On the sprung forming stripper of a stamping die, this block must keep the plate from leaning when the 1.2 mm steel strip covers only part of it. It stands on a 31 mm steel carrier plate, beside a 30 mm high pad that clamps the strip and level with four 31 mm high guide blocks that face the same flat lower die; with x from the die's exit end and y from the strip's centre line, two blocks on each side share the free band from x = 136 to 400 mm and y = 139.5 to 184 mm. At the bottom of each of a million strokes, twelve springs press with 12 x 141 N/mm x 19 mm = 32 kN, which one block may have to take alone, among oil and loose slugs; four blocks are needed a year.

The height decides whether this block works. At 31 mm it stands 1 mm above the pad, so a 1.2 mm strip is still clamped, and a side without strip can sink only 0.2 mm before the block meets the lower die. The blocks are therefore ground to height as a set.

Less chamfers and two screw recesses, the 90 x 40 mm top has 88 x 38 - 2 x 154 = 3,036 mm2, so the full 32 kN gives about 11 MPa. Strength does not call for hard steel, but a trapped slug would dent a soft face and raise a burr on it. Hence D2, milled and drilled, then hardened and ground.

Two M8 screws hold it. Their recesses are 10 mm deep, which puts the 8 mm heads 2 mm below the face, out of the lower die's reach. There are no dowels: the block only takes a push, and its place sideways need not be exact.

The part in FreeCAD (millimetres):

```python
"""Balance block."""

import FreeCAD as App
import Part
from FreeCAD import Vector

CHANNEL_DEPTH = 1
PLATE_R = 2
EDGE = 1
PAD_T = 30
GUIDE_BLOCK = (100, 50, PAD_T + CHANNEL_DEPTH)
BALANCE_BLOCK, BALANCE_SCREWS = (90, 40, GUIDE_BLOCK[2]), [(-12, -7), (33, 7)]
INSERT_SEAT = 10
CLEARANCE = {4: 4.5, 6: 6.6, 8: 9, 10: 11, 16: 17.5}
COUNTERBORE = {4: 8, 6: 11, 8: 14, 10: 18}


def screw_seats(m, at, depth):
    # d, at, depth (0: through)
    return [(CLEARANCE[m], at, 0), (COUNTERBORE[m], at, depth)]


BALANCE_HOLES = screw_seats(8, BALANCE_SCREWS, INSERT_SEAT)


def plate(size, radius, chart, edge=EDGE):
    """A plate with chamfered rims and the holes of its chart."""
    length, width, thickness = size
    piece = Part.makeBox(length, width, thickness, Vector(-length / 2, -width / 2, 0))
    uprights = [e for e in piece.Edges if e.BoundBox.ZLength > thickness / 2]
    piece = piece.makeFillet(radius, uprights)
    rims = [e for e in piece.Edges if e.BoundBox.ZLength < thickness / 2]
    piece = piece.makeChamfer(edge, rims)
    holes = []
    for d, at, depth in chart:
        depth = depth or thickness
        for x, y in at:
            holes.append(Part.makeCylinder(d / 2, depth, Vector(x, y, thickness - depth)))
    for hole in holes:
        piece = piece.cut(hole)
    return piece.removeSplitter()


result = plate(BALANCE_BLOCK, PLATE_R, BALANCE_HOLES)
Part.show(result)
```
